This part is the floor of the bracket that holds a 140 kg painting arm above its portal. It spreads the arm's pull over two crossbeams.

Depths are measured backwards from the front beam's front face.

- Two beams of 100 mm square tube lie underneath, at 0 to 100 and 280 to 380 mm. The part is welded to both.
- An upright plate, 532 mm wide and 20 mm thick, is welded on top at 304.5 to 324.5 mm.
- Two side gussets, 12 mm thick, are welded on top against the upright's ends. They run from 0 to 550 mm.
- The arm and its payload, 146 kg, act about 0.7 m in front of the upright, and up to 535 Nm tilts the bracket sideways. Hitting a stop adds up to 2.9 kNm for a moment.
- Painted after welding. 150 a year.

The moment to pass on is about 146 × 9.81 × 0.7 = 1.0 kNm forwards, with half as much sideways, and a stop can add nearly three times that. The gussets cross both beams and carry most of it. The pad has to join gussets, upright and beams, and give the welds length.

It is one plain S235 plate, 830 × 550 × 15 mm. The depth matches the gussets, so they are welded along their full run. The width leaves 137 mm outside each gusset, so each beam's weld is 830 mm long and a sideways tilt is spread well beyond the bracket. At 15 mm the plate lies between the 12 mm gussets and the 20 mm upright, and so heats much as they do in welding.

Plasma cutting is accurate enough, since no edge locates anything. There are no holes to line up. The corners are rounded to 10 mm and the edges broken by 0.25 mm for the paint.

The model, in build123d:

```python
"""Bracket pad. The origin is the middle of its underside, which lies on the beams; the front beam's front face is at Y = -275."""

from functools import cache
from build123d import *

PAD_LENGTH, PAD_DEPTH, PAD_THICK = 830, 550, 15
EDGE_BREAK = 0.25  # cut metal that is too large to tumble is dressed by hand before painting


def dressed(part, axis=Axis.Z):
    """Breaks the cut edges at both ends along that axis, but for those of small holes."""
    ends = part.faces().sort_by(axis)
    chamfer([edge for face in (ends[0], ends[-1]) for wire in face.wires() if wire.length > 40 for edge in wire.edges()], EDGE_BREAK)


@cache
def make_bracket_pad():
    with BuildPart() as part:
        with BuildSketch():
            RectangleRounded(PAD_LENGTH, PAD_DEPTH, 10)
        extrude(amount=PAD_THICK)
        dressed(part)
    return part.part


result = make_bracket_pad()
```
